Each finger trigger of a pipette controller pushes a stem through a stepped bore in an acetal block, to meter air. One stem design serves the drain and fill valves. Depths run back from the trigger's end face at rest.

- Trigger: polypropylene, with a bore that is 3.0 mm wide for 6 mm forward, then narrows to 2.6 mm at 19.3 mm.
- Throat: 3.5 mm, from 12.2 (drain) or 8.7 (fill) to a ledge at 15.0. Then a 4.0 mm bore to 21.5.
- A 1.2 mm pump port enters the throat at 13.8. It stays open, and no ring crosses it.
- Two O-rings, 2.3 x 1. The front one closes a tapered vent, 4.37 mm wide at 6.0 (drain) or 6.8 (fill) and 4.0 mm wide 0.7 mm deeper, after 3.3 or 4.1 mm of travel. The rear one reaches grooves starting at 16.7 or 18.1 after 0.5 or 1.9 mm.
- Fill's vent is throttled from 1.2 mm.
- Stroke 5 mm, push up to 10 N. At rest a spring pulls the stem forward with 3.8 N against the ledge.
- 20,000 a year.

The valve's timing is cut into this stem as lengths. The front ring sits at 2.7 mm, since 6.0 - 3.3 and 6.8 - 4.1 both give that. The rear one sits at 16.2 mm, from 16.7 - 0.5 and 18.1 - 1.9. The land ends at 7.5 mm and so enters the fill throat after 1.2 mm.

The land is 3.46 mm across, only 0.02 mm clear of the throat on each side. Turned brass holds that, and tumbling smooths the edges that the rings pass over. Both grooves are 2.35 mm across, which squeezes the 1 mm cord to 0.825 mm in a 4 mm bore, about 17%.

A 2.4 mm waist leaves air room round the port, even at full travel. The 3.94 mm head can't pass the throat, so it stops on the ledge: 3.8 N on 2.6 mm² is 1.5 MPa. The 3.05 mm shank is pressed into the trigger up to a shoulder, which takes the finger's push. In the grooves, 10 N gives 10 / 4.3 = 2.3 MPa.

The model, in OpenSCAD:

```openscad
// Stem. z runs forward along its axis. The trigger's end face is at z = POST_Z, so depth = POST_Z - z.

$fn = 96;

POST_Z = -9.5;
BORE = 4;
THROAT = 3.5;
LEDGE_Z = -24.5;
SHANK_D = 3.05;
SHANK_L = 6;
LAND_D = THROAT - 0.04;
LAND_END = -17;
WAIST_D = 2.4;
STEM_D = BORE - 0.06;
STEM_END = -26.9;
RINGS = [-12.2, -25.7];
RING_GROOVE_D = 2.35;
RING_GROOVE_W = 1.3;

// (diameter, z) from the shank, whose knurl isn't drawn, to the tail: the land with the vent's ring, a waist, and the head with the rear ring.
tip = POST_Z + SHANK_L;
stem_profile = [
    [SHANK_D - 0.8, tip],
    [SHANK_D, tip - 0.8],
    [SHANK_D, POST_Z],
    [LAND_D, POST_Z],
    [LAND_D, LAND_END],
    [WAIST_D, LAND_END - 1],
    [WAIST_D, LEDGE_Z],
    [STEM_D, LEDGE_Z],
    [STEM_D, STEM_END + 0.3],
    [STEM_D - 0.3, STEM_END]
];

module stem() {
    rotate_extrude()
        difference() {
            polygon(concat(
                [[0, tip]],
                [for (p = stem_profile) [p[0] / 2, p[1]]],
                [[0, STEM_END]]
            ));
            for (z = RINGS)
                translate([RING_GROOVE_D / 2, z - RING_GROOVE_W / 2])
                    square([2, RING_GROOVE_W]);
        }
}

stem();
```
